- A survey camera looks down through a glass window in a dusty equipment bay. This part keeps bay dust off the inside of the glass.
- Datum: the flat top of the window's ring, which is 33 mm across outside and 26 mm inside.
- The lens barrel is 26 mm in diameter, and points down on the ring's axis. At rest its end is 6.4 mm above the ring, and a 28 mm rim on it is 15.4 mm above the ring.
- The camera floats on soft mounts: it sways, and drops by up to 6 mm in a hard landing. Nothing may push it sideways or hold it up.
- A floor with a 36 mm hole surrounds the lens, from 3.3 to 4.8 mm above the ring.
- The part stays on the ring when the camera is lifted out.
- 0 to 40 °C; no stray reflections into the lens.
- Quantity: 60 a year.

The seal must touch a moving lens without steering it, so it has to be much softer than the camera's mounts. Soft dark grey polyurethane foam does that and reflects little light.

It is a ring of two layers bonded together, 33 mm outside to match its seat and 10 mm high. With the lens end 6.4 mm up, 3.6 mm of foam overlaps the barrel at rest. When the camera drops, the barrel slides further into the ring; at the very end its rim presses the soft foam down by 0.6 mm.

A plain bore of 25.6 mm would press by only 0.2 mm all round while the lens is on the axis. That is too little: the foam is held at its foot, so when the camera sways by much more than 0.2 mm such a bore leaves the far side of the barrel and lets dust in. So the lower layer is 7 mm of foam with a 26 mm bore, and on it lies a 3 mm lip with a 24 mm bore. The lip presses by 1 mm, so it follows about 1 mm of sway, and it lies above the lens end, out of the view; the sway on the mounts is still to be measured against that. The lens end can drag the lip down as the camera is put in; pressing the camera down once through its 6 mm and letting it rise draws the lip back up the barrel. The wall is 3.5 mm wide in the lower layer, enough to bond to the ring, and leaves 1.5 mm to the hole in the floor. The two layers are laser-cut from 7 mm and 3 mm sheet, which needs no die for so few pieces.

The model, in FreeCAD, draws the two bonded layers as one solid:

```python
"""Lens collar. Stands on the window's ring and wipes the lens barrel, so that nothing from the bay settles on the glass."""

import FreeCAD as App
import Part
from FreeCAD import Vector

LENS = (26, 13)
WINDOW_RING = 33
LENS_COLLAR = 10
COLLAR_LIP = (24, 3)  # bore and thickness of the upper layer, which presses on the barrel

collar = Part.makeCylinder(WINDOW_RING / 2, LENS_COLLAR)
collar = collar.cut(Part.makeCylinder(COLLAR_LIP[0] / 2, LENS_COLLAR + 2, Vector(0, 0, -1)))
# The lower layer is bored to the barrel's own size
collar = collar.cut(Part.makeCylinder(LENS[0] / 2, LENS_COLLAR - COLLAR_LIP[1]))

result = collar.removeSplitter()
Part.show(result)
```
